The inner link of a small servo robot arm has two parallel rails, 49 mm apart between screw lines. This is the one on the side where the leads run.

Datum: x = 0 at the shoulder axis, x = 125 at the elbow axis. All screws are upright M4 on one line:
- x = -5 and 5: shoulder servo. Its ear, 3 mm thick, lies under the rail and reaches 3 mm outward past the line. Its case stands beside the rail, 4.3 mm inward of the line.
- x = 71: a post that carries the elbow's top bearing.
- x = 120 and 130: cross plate on top, nuts below.

Loads and surroundings:
- Worst load: 25 N down at x = 120, with the rail held at x = 5.
- Four flat servo leads run along the rail and are taped to it.
- The link is part of an arm that should stay light.
- Dry classroom; one rail a year.

The rail needs a flat top for the clamped parts and some depth against bending, and it must be light. Aluminium angle 10 × 10 × 1 gives both. It is sawn to 145 mm, which leaves 10 mm beyond each axis, and drilled in a jig.

One leg lies flat on the servo's ear. The other hangs down on the outside, where it also shields the leads. The 4.3 mm holes are 6 mm from the corner. That leaves 5 mm to the hanging leg's inner face, enough for an M4 nut (4.04 mm to its corners) to turn, and 2 mm between the leg and the ear's edge. Inward, the flat leg ends 4 mm past the screw line, 0.3 mm short of the servo's case.

The weakest section is at the hole by the shoulder, with a modulus of about 23 mm³. As a plain cantilever it sees 25 N × 115 mm / 23 mm³ = 125 MPa, against some 170 MPa at yield. A piece this slender would bend in a tumbler, so its burrs are brushed off by hand.

The part in OpenSCAD (millimetres):

```openscad
// Front rail, drawn upside down: the hanging leg points up (+z), and x runs from the shoulder axis at 0 to the elbow axis at -125.

$fn = 96;

RAIL = 10;
RAIL_WALL = 1;
CLEAR = 4.3;  // M4
EAR_ACROSS = 10;
EAR_PAIR = [-EAR_ACROSS / 2, EAR_ACROSS / 2];
LINK = 125;
RAIL_END = 10;   // past the axis
RAIL_GAUGE = 6;  // from the corner to the holes
POST_X = 71;
RAIL_HOLES = [for (axis = [0, LINK], x = EAR_PAIR) axis + x];
eps = 0.01;

// A length of angle with its holes.
module drilled_angle(span, holes, section) {
    wide = section[0];
    high = section[1];
    wall = section[2];
    difference() {
        translate([span[0], 0, 0])
            rotate([90, 0, 90])
                linear_extrude(span[1] - span[0])
                    polygon([[0, 0], [wide, 0], [wide, wall], [wall, wall], [wall, high], [0, high]]);
        for (h = holes)
            translate([h[0], h[1], -eps])
                cylinder(d = h[2], h = wall + 2 * eps);
    }
}

drilled_angle(
    span = [-LINK - RAIL_END, RAIL_END],
    holes = [for (x = concat(RAIL_HOLES, [POST_X])) [-x, RAIL_GAUGE, CLEAR]],
    section = [RAIL, RAIL, RAIL_WALL]
);
```
